Behind a walker's upright motor we need a carrier for battery and switch. Datum: motor axis, level with the seats it stands on; x aft, y right, z up, in mm.

- Frame: aft face x 7, holes for 1.2 × 4 screws at y ±10.8, z 2.05, to bite 2.5. Lugs 3.8 × 1.9 at x 4.1, y ±19.35, 5.4 high.
- Gearbox: aft face x 5, top z 14.4, free aft of x 3.7. If the frame's clamp slips, this piece must hang on it.
- CR2032 cell, 20 × 3.2: enters from the right, leaves only with a tool.
- Two contacts of 0.8 wire, level with its centre: fixed legs 4.7 either side of its mid-plane, 5 deep from the right; sprung legs need room to 3. Each presses 1.6 N.
- Slide switch, 10 × 5 × 3.4, pushed with 2 N, reachable from behind.
- Legs swing beyond |y| 12 above z 6; feet stay below z −7.
- Head: underside z 25.3, back to x 11. Its two screws are driven from behind at y ±10.5, z 19.2.

50 a year, indoors.

One PLA print does all of this. It is printed upright, with supports under the bar and the ledge, and then drilled.

A bar screwed to the frame has a collar at each end that fits over a lug. The cell stands on edge in a 3.6 mm slot between two walls tied by a roof. The slot opens to the right; its round seat stops the cell on the left, where the cell's edge stays bare. An M1.6 screw in both walls crosses the mouth and turns in a brass insert, so the cell needs a key to come out.

Bosses on the walls take the contacts' fixed legs in 0.9 mm holes, and grooves 1.5 mm deep let the sprung legs move. A ledge 8 mm wide reaches over the gearbox's top with 0.2 mm to spare and catches it if the clamp slips.

The switch sits in a pocket underneath, turned so that its slider points aft. An end step takes the push one way, and glue takes it the other way.

CAD program (CadQuery, mm):

```python
"""Cell holder. Origin: level with the bar's underside, on the motor's axis."""

import math
import cadquery as cq

PUSH = 0.1  # play a side of what is pushed together; printed bores close up by most of it
ROOM = 0.2  # between pieces that only stand side by side
LEAD = 0.3  # lead-in chamfers
GLUE = 0.1  # play of a glued seat
CORNER = 0.4  # upright corners as the nozzle leaves them
DRILL_POINT = 118
TAPPER_HEAD_H = 0.8
CLEAR_D = 1.4
SPOT_D = 2.7
THROW = 2.4  # the crank's eccentricity
PEG_DROP = 13  # crankshaft to pegs
LEG_L = 42.2  # eye to ankle
ANKLE_H = 3.5  # ankle to sole
MOTOR_DROP = 15  # crankshaft to the gearbox's face
CRANK_ANGLE = 15  # the left throw points forward, so far above level
MOTOR_T = 10
GEARBOX_L = 9
SCREW_D = 1.6
HIP_L, HIP_W, HIP_H, SHELF_T = 14, 40.6, 8, 1.8  # the hip is the walker's frame, which the bar is screwed to
LUG_X = 4.1
LUG_L = 3.8
LUG_T = 1.9
SEAT_H = 0.8  # step that the cell holder stands on
BAR_SCREW_Y = 10.8
POST_W = 7.4
POST_R = 1.5
SCREW_HOLE_D = 1.8
LEG_Y = 13.65
LEG_T = 2.4
FOOT_L = 30
CELL_D = 20
CELL_T = 3.2
CELL_X, CELL_H = 11.2, 12.2  # behind the motor's axis, above the holder's underside
BAR_FRONT, BAR_H = 7.9, 4.1
COLLAR_FRONT, COLLAR_IN, COLLAR_OUT = 1, 17.3, 21.4
CRADLE_LEFT, CRADLE_H, BACK_T = 7.8, 4.7, 2.4
FRAME_LEFT, FRAME_RIGHT, FRAME_NECK, FRAME_H = 4.4, 8.8, 15, 24.6
CELL_PLAY, MOUTH = 0.3, 0.6  # round the cell's rim, and the lead-in at the slot's mouth
BOSS_FOOT, BACK_BOSS_W = 7, 6.2  # bosses on both walls, for the contacts and the keeper
LEDGE_W, LEDGE_T = 8, 1.6  # it reaches over the gearbox's face, so that the hip cannot slip down the can
GROOVE_W, GROOVE_DEPTH, GROOVE_END = 1.2, 1.5, 3.8  # room for the contacts to spring in
KEEPER_ANGLE = 55
INSERT_HOLE_D, INSERT_HOLE_L = 2.5, 3.3  # 0.4 under the knurl, with a shoulder
WIRE_R = 1.2
WIRE_HOLE_D = 0.9
CONTACT_X, CONTACT_Y = 2.3, 9  # where the springing leg begins, from the cell's middle
ANCHOR_L = 5.2
SWITCH_X, SWITCH_Y, SWITCH_TURN = 14.8, -8, -56
SWITCH_L, SWITCH_W, SWITCH_H = 10, 5, 3.4
POCKET_T, POCKET_STOP_H = 1.2, 1.2  # its walls, and the step that the switch stops on
POCKET_AFT_L, POCKET_FORE_L, POCKET_FLOOR_L = 4, 6.6, 8.2


def sin(degrees):
    return math.sin(math.radians(degrees))


def cos(degrees):
    return math.cos(math.radians(degrees))


EYE_X, EYE_RISE = THROW * cos(CRANK_ANGLE), THROW * sin(CRANK_ANGLE)
RIGHT_LEAN = math.degrees(math.atan(EYE_X / (PEG_DROP - EYE_RISE)))
SHAFT_Z = EYE_RISE + (LEG_L + ANKLE_H) * cos(RIGHT_LEAN) + FOOT_L / 2 * sin(RIGHT_LEAN)
MOTOR_Z = SHAFT_Z - MOTOR_DROP
HIP_Z = MOTOR_Z - GEARBOX_L - HIP_H
HOLDER_Z = HIP_Z + SHELF_T + SEAT_H
LEG_OUT = LEG_Y + LEG_T / 2
LUG_Y = (HIP_W - LUG_T) / 2
CELL_FRONT, CELL_BACK = (CELL_X + side * (CELL_T / 2 + ROOM) for side in (-1, 1))
BOSS_FRONT = MOTOR_T / 2 + ROOM
BOSS_BACK = 2 * CELL_X - BOSS_FRONT
BAR_SEAT = CELL_FRONT - TAPPER_HEAD_H - PUSH  # the holder's screws are sunk out of the cell's way
KEEPER_R = CELL_D / 2 + ROOM + SCREW_D / 2
KEEPER_Y, KEEPER_Z = KEEPER_R * cos(KEEPER_ANGLE), CELL_H + KEEPER_R * sin(KEEPER_ANGLE)
ANCHOR_X, ANCHOR_HOLE_L = CONTACT_X + 2 * WIRE_R, FRAME_RIGHT - CONTACT_Y + ANCHOR_L
SIDES = (-1, 1)


def drilled(diameter, depth):
    """What a twist drill takes out, down from z = 0."""
    point = diameter / 2 / math.tan(math.radians(DRILL_POINT / 2))
    return (
        cq.Workplane("XZ")
        .polyline([(0, 0), (0, -depth - point), (diameter / 2, -depth), (diameter / 2, 0)])
        .close()
        .revolve(360, (0, 0, 0), (0, 1, 0))
    )


def switch_pocket():
    """In the switch's own axes: a channel that takes its inner end and the thumb's force. The holder's underside is its roof."""
    end, inner, depth = -SWITCH_L / 2 - POCKET_T, SWITCH_W / 2 + GLUE, SWITCH_H + 2 * GLUE
    pocket = cq.Workplane(origin=(end, 0, -depth - POCKET_T)).box(
        POCKET_FLOOR_L, 2 * inner, POCKET_T, centered=(False, True, False)
    )
    stop = cq.Workplane(origin=(end, 0, -depth)).box(
        POCKET_T, 2 * inner, POCKET_STOP_H, centered=(False, True, False)
    )
    pocket = pocket.union(stop)
    for side, length in zip(SIDES, (POCKET_FORE_L, POCKET_AFT_L)):
        wall = (
            cq.Workplane()
            .polyline([(end + x, side * (inner + y)) for x, y in (
                (0, 0), (length - LEAD, 0), (length, LEAD), (length, POCKET_T), (0, POCKET_T))])
            .close()
            .extrude(-depth - POCKET_T)
        )
        pocket = pocket.union(wall)
    return pocket


back, slot_w, seat_r = CELL_BACK + BACK_T, CELL_BACK - CELL_FRONT, CELL_D / 2 + CELL_PLAY
ledge = MOTOR_Z - HOLDER_Z + ROOM

# bar with a collar for each rear lug
bar = (
    cq.Workplane()
    .polyline([
        (COLLAR_FRONT, COLLAR_IN), (COLLAR_FRONT, COLLAR_OUT),
        (CELL_FRONT, COLLAR_OUT), (CELL_FRONT, -COLLAR_OUT),
        (COLLAR_FRONT, -COLLAR_OUT), (COLLAR_FRONT, -COLLAR_IN),
        (BAR_FRONT, -COLLAR_IN), (BAR_FRONT, COLLAR_IN),
    ])
    .close()
    .extrude(BAR_H)
    .edges("|Z")
    .fillet(CORNER)
)
pads = (  # pads that bear on the hip
    cq.Workplane()
    .pushPoints([((HIP_L / 2 + BAR_FRONT) / 2, side * (FRAME_RIGHT + LEG_OUT) / 2) for side in SIDES])
    .rect(BAR_FRONT - HIP_L / 2, LEG_OUT - FRAME_RIGHT)
    .extrude(BAR_H)
)
lugs = (
    cq.Workplane()
    .pushPoints([(LUG_X, -LUG_Y), (LUG_X, LUG_Y)])
    .rect(LUG_L + 2 * ROOM, LUG_T + 2 * ROOM)
    .extrude(BAR_H)
)

# cradle, both walls and the roof that ties them
frame = (
    cq.Workplane("YZ", origin=(BAR_FRONT, 0, 0))
    .polyline([
        (-CRADLE_LEFT, 0), (FRAME_RIGHT, 0), (FRAME_RIGHT, FRAME_H),
        (-FRAME_LEFT, FRAME_H), (-FRAME_LEFT, FRAME_NECK), (-CRADLE_LEFT, CRADLE_H),
    ])
    .close()
    .extrude(back - BAR_FRONT)
    .edges("|X").edges(">Z").edges("<Y")
    .fillet(POST_R)
)

# front boss: under a thumb it leans on the gearbox
front_boss = (
    cq.Workplane("XZ", origin=(0, FRAME_RIGHT, 0))
    .polyline([
        (BAR_FRONT, BOSS_FOOT), (BAR_FRONT, ledge + LEDGE_T),
        (BOSS_FRONT, ledge + LEDGE_T), (BOSS_FRONT, BOSS_FOOT + BAR_FRONT - BOSS_FRONT),
    ])
    .close()
    .extrude(FRAME_RIGHT + FRAME_LEFT)
)
hook = cq.Workplane(origin=(POST_W / 2 + ROOM, 0, ledge)).box(  # ledge
    BOSS_FRONT - POST_W / 2 - ROOM, LEDGE_W, LEDGE_T, centered=(False, True, False)
)
back_boss = (  # back boss
    cq.Workplane("XZ", origin=(0, FRAME_RIGHT, 0))
    .polyline([(back, BOSS_FOOT), (BOSS_BACK, BOSS_FOOT + BOSS_BACK - back), (BOSS_BACK, FRAME_H), (back, FRAME_H)])
    .close()
    .extrude(BACK_BOSS_W)
)
pocket = switch_pocket().rotate((0, 0, 0), (0, 0, 1), SWITCH_TURN).translate((SWITCH_X, SWITCH_Y, 0))

holder = (
    bar.union(pads)
    .cut(lugs)
    .union(frame)
    .union(front_boss)
    .union(hook)
    .union(back_boss)
    .union(pocket)
)

# slot for a 2032 cell
slot = (
    cq.Workplane("YZ", origin=(CELL_FRONT, 0, CELL_H + CELL_PLAY))
    .moveTo(0, -seat_r)
    .lineTo(CELL_D, -seat_r)
    .lineTo(CELL_D, seat_r)
    .lineTo(0, seat_r)
    .threePointArc((-seat_r, 0), (0, -seat_r))
    .close()
    .extrude(slot_w)
)
slot_side = cq.Workplane(origin=(CELL_FRONT, -CELL_D / 2, CRADLE_H)).box(
    slot_w, CELL_D / 2, CELL_H - CRADLE_H, centered=False
)
mouth = (  # its mouth
    cq.Workplane(origin=(CELL_X, FRAME_RIGHT, BAR_H))
    .polyline([(-slot_w / 2 - MOUTH, 0), (-slot_w / 2, -MOUTH), (slot_w / 2, -MOUTH), (slot_w / 2 + MOUTH, 0)])
    .close()
    .extrude(FRAME_NECK)
)

# grooves for the contacts
floor = slot_w / 2 + GROOVE_DEPTH
grooves = (
    cq.Workplane("XZ", origin=(CELL_X, FRAME_RIGHT, CELL_H))
    .polyline([
        (-floor, -GROOVE_W / 2), (floor, -GROOVE_W / 2), (floor, GROOVE_W / 2),
        (0, GROOVE_W / 2 + floor), (-floor, GROOVE_W / 2),
    ])
    .close()
    .extrude(FRAME_RIGHT + GROOVE_END)
)
holder = holder.cut(slot).cut(slot_side).cut(mouth).cut(grooves)

anchor_hole = drilled(WIRE_HOLE_D, ANCHOR_HOLE_L).rotate((0, 0, 0), (1, 0, 0), -90)
for side in SIDES:  # their holes
    holder = holder.cut(anchor_hole.translate((CELL_X + side * ANCHOR_X, FRAME_RIGHT, CELL_H)))

holder = (
    holder.copyWorkplane(cq.Workplane("YZ", origin=(CELL_FRONT, 0, BAR_H / 2)))
    .pushPoints([(side * BAR_SCREW_Y, 0) for side in SIDES])
    .cboreHole(CLEAR_D, SPOT_D, CELL_FRONT - BAR_SEAT, CELL_FRONT - HIP_L / 2)
)
holder = (  # for the keeper screw and its insert
    holder.copyWorkplane(cq.Workplane("YZ", origin=(BOSS_BACK, 0, 0)))
    .pushPoints([(KEEPER_Y, KEEPER_Z)])
    .cboreHole(SCREW_HOLE_D, INSERT_HOLE_D, INSERT_HOLE_L, BOSS_BACK - BAR_FRONT)
)

result = holder
```
